- Joins a drone's propeller and motor bell to the motor's bearings, at up to 9,480 rpm.
- Heights in mm over the motor's foot.
- Bearings: 6 bore, from 1 to 6 and 21 to 26. The bell must pull off them for service.
- Wave spring on the upper bearing: 6.3 bore, 8.6 outside, 1.5 high when squeezed. It pushes the shaft up.
- Bell: bore 7.00, from 29 to 35, fixed for good.
- Propeller: bore 6.03, from 35 to 48; above it an M6 lock nut, 9.1 high.
- Below the lower bearing, a 0.8 washer holds the shaft in by an M3 screw.
- Loads: 53 N upward, and about 1 N m of bending from the blades in fast flight.
- Dust and damp air; 1,800 a year.

Bending governs. At 6 mm diameter the section modulus is 21 mm³, so 1 N m gives 47 MPa before any notch effect. Hardened 420 stainless carries that and resists damp. The shaft is turned from both ends and tempered tough, then journal and bell seat are ground in one holding so that the bell runs true.

The journal is 5.99 mm and slides in the bearings. The bell's seat is 7.025 mm, a press fit. Between them an 8.5 mm collar, from 27.5 to 29 mm, does two jobs: the spring pushes on its underside, and the propeller nut draws the bell down onto its top. Bell and propeller are thus clamped together, and the drive passes between their faces.

The seat stops 0.5 mm below the bell's top, so that the propeller lands on the bell. The end at 58.5 mm stands 1.4 mm out of the nut. An M3 hole in the foot takes the retaining screw.

The part in OpenSCAD (millimetres):

```openscad
// Motor shaft.

$fn = 96;

BEARING_W = 5;
BEARING_Z = [1, 21];
BASE_TOP = BEARING_Z[1] + BEARING_W;
CAP_UNDER = 29;
PROP_Z = 35;
CAP_BORE = 7;
SHAFT_D = 6;
SHAFT_COLLAR_D = 8.5;
SHAFT_SEAT_D = CAP_BORE + 0.025;
SHAFT_FOOT = BEARING_Z[0];
SHAFT_TOP = 58.5;
JOURNAL_D = SHAFT_D - 0.01;  // slides in the bearings, so that the bell can be pulled off
SHAFT_SEAT_TOP = PROP_Z - 0.5;
SHAFT_TAP_DEEP = 7.5;
SHAFT_DRILL_DEEP = 10;
LEAD_IN = 0.3;
CENTRE_DEEP = 1.8;
SPRING_H = 1.5;
SHAFT_COLLAR_Z = BASE_TOP + SPRING_H;
eps = 0.01;

// The section of the shaft as points [radius, z], from the foot up.
SHAFT_JOURNAL = [
    [JOURNAL_D / 2 - LEAD_IN, SHAFT_FOOT],
    [JOURNAL_D / 2, SHAFT_FOOT + LEAD_IN],
    [JOURNAL_D / 2, SHAFT_COLLAR_Z],
    [SHAFT_COLLAR_D / 2, SHAFT_COLLAR_Z]
];
SHAFT_NOSE = [
    [SHAFT_COLLAR_D / 2, CAP_UNDER],
    [SHAFT_SEAT_D / 2, CAP_UNDER],
    [SHAFT_SEAT_D / 2, SHAFT_SEAT_TOP - 2 * LEAD_IN],
    [SHAFT_SEAT_D / 2 - LEAD_IN, SHAFT_SEAT_TOP],
    [SHAFT_D / 2, SHAFT_SEAT_TOP],
    [SHAFT_D / 2, SHAFT_TOP - 0.7],
    [SHAFT_D / 2 - 0.7, SHAFT_TOP]
];

difference() {
    rotate_extrude()
        polygon(concat([[0, SHAFT_FOOT]], SHAFT_JOURNAL, SHAFT_NOSE, [[0, SHAFT_TOP]]));

    translate([0, 0, SHAFT_FOOT - eps]) {
        cylinder(d = 3, h = SHAFT_TAP_DEEP + eps);  // M3
        cylinder(d = 2.5, h = SHAFT_DRILL_DEEP + eps);
    }

    // centre hole
    translate([0, 0, SHAFT_TOP - CENTRE_DEEP])
        cylinder(r1 = 0, r2 = (CENTRE_DEEP + eps) * tan(30), h = CENTRE_DEEP + eps);
}
```
